An outfit for a robot pet is held on by a pair of bands at the neck and a second pair that meets under the belly. This part is the belly band; both are alike, one for each side.

What the band must do:
- Start at the shirt's side edge, which lies 75° to 77° round the body from the spine, and be sewn beneath it.
- Reach the middle of the belly, at 180°, where hook-and-loop tape 6 mm wide joins it to the other band.
- Lie on fur pressed to a radius of 40.5 mm. The long pile is parted there in a lane 12 mm wide.
- Leave the pet lying flat: the table is 45 mm below the body's axis, and the tapes need about 2 mm of that.
- Open and close by hand, often, and stand washing.

With 10,000 outfits a year, 20,000 belly bands are needed.

A plain strip does this job. It is 8 mm wide, so the 6 mm tape has a 1 mm margin on each side for its stitches, and the band still lies within the 12 mm lane without trapping pile.

It starts at 70°, which puts roughly 4 to 5 mm under the shirt's edge for the seam. It ends at 179°. The two bands then stop just short of each other, and the tape bridges the gap instead of a lump of doubled cloth under the belly. Over those 109° the strip is about 77 mm long.

The material is 1 mm woven fabric. On the 40.5 mm radius its outside lies 41.5 mm from the axis, which leaves 3.5 mm above the table for the tapes. Cut from wide cloth, the strip would have raw edges only 1 mm outside the tape, and they would fray in the wash. So it is polyester tape woven 8 mm wide, with a selvedge along each side, and a hot knife cuts it to length and seals its ends. A rectangle fits either side when turned round. Pressing gives it the body's curve.

The part in build123d (millimetres):

```python
"""Belly band."""

import math
from build123d import *

def sin(angle): return math.sin(math.radians(angle))


def cos(angle): return math.cos(math.radians(angle))


def tan(angle): return math.tan(math.radians(angle))


BODY_R = 35
FOAM_T = 5
FUR_R = BODY_R + FOAM_T + 0.5  # where the outfit presses the pile flat
SEAM_X, SEAM_LEAN = 27, 22  # the neck seam: its place on the axis, and how far its top leans back
BAND_W = 8
CLOTH_T = 1
BAND_R, SHIRT_R, BIB_R, BIB_TOP = (FUR_R + layer * CLOTH_T for layer in range(4))
SHIRT = [(45, 0), (44, 25), (39, 50), (37, 63), (49, 63), (60, 56), (75, 67), (91, 77), (101, 76), (93, 38), (93, 0)]
BIB = [(56, 0), (56, 12), (54, 21), (61, 36), (73, 36), (93, 38), (95, 20), (95, 0)]
SHOULDER = [(54, 21), (45, 30), (41, 50), (49, 50), (56, 39), (61, 36)]
POCKET = [(69, 0), (69, 29), (85, 28), (85, 0)]
POCKET_R = 32
SKIRT_WAIST = [(90, 0), (90, 38), (97, 76)]
SKIRT_HEM = [(97, 76), (112, 73), (125, 63), (135, 48), (133, 36), (133, 22), (131, 0)]
NECK_BAND_START, BELLY_BAND_START, BAND_END = 58, 70, 179


def pattern(*runs, hem=None, whole=False):
    """A cloth's outline in x and angle; whole: with its other side."""
    with BuildSketch() as flat:
        with BuildLine():
            for run in runs:
                Polyline(*run)
            if hem:
                Spline(*hem, *[(x, -angle) for x, angle in hem[-2::-1]])
            if whole:
                for run in runs:
                    Polyline(*[(x, -angle) for x, angle in run])
        make_face()
    return flat.sketch.face()


def neck_band(side):
    edges = [[(SEAM_X + shift + tan(SEAM_LEAN) * BAND_R * cos(angle), side * angle) for angle in (*range(NECK_BAND_START, BAND_END, 20)[:-1], BAND_END)] for shift in (0.3, BAND_W + 0.3)]
    with BuildSketch() as flat:
        with BuildLine():
            for edge in edges:
                Spline(*edge)
            for end in (0, -1):
                Line(edges[0][end], edges[1][end])
        make_face()
    return flat.sketch.face()


CLOTHS = {"shirt": (lambda: pattern(SHIRT, whole=True), SHIRT_R), "bib": (lambda: pattern(BIB, whole=True), BIB_R), "pocket": (lambda: pattern(POCKET, whole=True), POCKET_R),
          "skirt": (lambda: pattern(SKIRT_WAIST, hem=SKIRT_HEM, whole=True), BAND_R),
          "shoulder_strap_left": (lambda: pattern(SHOULDER + SHOULDER[:1]), BIB_R), "shoulder_strap_right": (lambda: pattern([(x, -angle) for x, angle in SHOULDER + SHOULDER[:1]]), BIB_R),
          "neck_band_left": (lambda: neck_band(1), BAND_R), "neck_band_right": (lambda: neck_band(-1), BAND_R),
          "belly_band": (lambda: pattern([(-BAND_W / 2, BELLY_BAND_START), (-BAND_W / 2, BAND_END), (BAND_W / 2, BAND_END), (BAND_W / 2, BELLY_BAND_START), (-BAND_W / 2, BELLY_BAND_START)]), BAND_R)}
name = "belly_band"

outline, radius = CLOTHS[name][0](), CLOTHS[name][1]
def laid(x, angle): return Vector(x, -radius * sin(angle), radius * cos(angle))
mid = outline.bounding_box().center().Y
drum = Face.revolve(Edge.make_line(laid(-10, mid - 170), laid(150, mid - 170)), 340, Axis.X)
rim = Wire([Edge.make_spline([laid((edge @ (k / 60)).X, (edge @ (k / 60)).Y) for k in range(61)]) for edge in outline.edges()])
with BuildPart() as piece:
    thicken(min((drum.split_by_perimeter(rim, keep) for keep in (Keep.INSIDE, Keep.OUTSIDE)), key=lambda face: face.area), CLOTH_T, normal_override=laid(0, mid))

result = piece.part
```
